Under the steering head of a robot's wheel leg, two 32007 taper roller bearings (35 x 62 x 18) carry 2.3 kN of wheel load while the column turns slowly by up to 95 degrees each way. Seen from the head plate's underside, the upper bearing fills the first 18 mm and the lower one lies from 39 to 57 mm down, with a 40 x 62 x 6 lip seal below it. The plate has a 66 mm centring hole and four M6 screws from above on an 82 mm circle. A bar leaves a free radius of 50 mm, and 70 mm down another part comes up to meet the housing. Mud and hose water reach it; 80 a year.

All its working faces are round and share one axis, so this is a lathe job, from 6061-T6 bar, black anodised.

The two outer rings seat in 61.98 mm bores and bear on a rib between them, 21 mm long with a 55 mm bore. The wheel's load enters at the lower ring, crosses the rib and goes up into the head plate, so the screws hardly feel it. The seats are 0.02 mm tight and ease in summer heat. The rings still rest on the rib, and the column turns too slowly to make them creep much.

A 2 mm high pilot of 65.97 mm centres the housing in the plate. The top is 94 mm across to hold the M6 threads, 3 mm inside the free radius. Below 20 mm the threads have ended, and it narrows to 80 mm. At 64 mm long it takes the seal in its lower end and leaves 6 mm to the part beneath.

The part in FreeCAD (millimetres):

```python
"""Bearing housing."""

import FreeCAD as App
import Part
from FreeCAD import Vector
from math import cos, radians, sin

PITCH = {3: 0.5, 4: 0.7, 5: 0.8, 6: 1, 8: 1.25, 10: 1.5, 12: 1.75, 16: 2, 20: 2.5}
TAP_DRILL = {3: 2.5, 4: 3.3, 5: 4.2, 6: 5, 8: 6.8, 10: 8.5, 12: 10.2, 16: 14, 20: 17.5}
BEARING_FIT = 0.01
SLIP_FIT = 0.03  # play


def circle_of(count, across, first=0):
    return [Vector(across / 2 * cos(radians(first + 360 * k / count)), across / 2 * sin(radians(first + 360 * k / count)), 0) for k in range(count)]


HEAD_Z = 954
HOUSING_H, HOUSING_PILOT, HOUSING_BOLTS, THRUST_Z = 64, 66, circle_of(4, 82, 45), (897, HEAD_Z - 18)


def turned(profile):
    """Revolves corners (diameter, z) about z; a third number chamfers that corner."""
    corners = [Vector(c[0] / 2, 0, c[1]) for c in profile]
    points = []
    for k, (c, here) in enumerate(zip(profile, corners)):
        near = (corners[k - 1], corners[(k + 1) % len(corners)])
        points += [here + (p - here).normalize() * c[2] for p in near] if len(c) > 2 else [here]
    face = Part.Face(Part.makePolygon(points + [points[0]]))
    return face.revolve(Vector(0, 0, 0), Vector(0, 0, 1), 360)


def tapped(d, depth, places):
    """Blind threads, drilled three pitches deeper."""
    core, floor = TAP_DRILL[d], -depth - 3 * PITCH[d]
    hole = turned([(0, 0), (d, 0), (d, -depth), (core, -depth), (core, floor), (0, floor - 0.3 * core)])
    return [hole.translated(place) for place in places]


low, high = THRUST_Z[0] + 18 - HEAD_Z, THRUST_Z[1] - HEAD_Z
seat, pilot = 62 - 2 * BEARING_FIT, HOUSING_PILOT - SLIP_FIT
housing = turned([(seat, 2, 0.5), (pilot, 2, 0.5), (pilot, 0), (94, 0, 1.5), (94, -20), (80, -27), (80, -HOUSING_H, 2), (seat, -HOUSING_H, 0.5), (seat, low), (55, low), (55, high), (seat, high)])

result = housing.cut(tapped(6, 12, HOUSING_BOLTS))
Part.show(result)
```
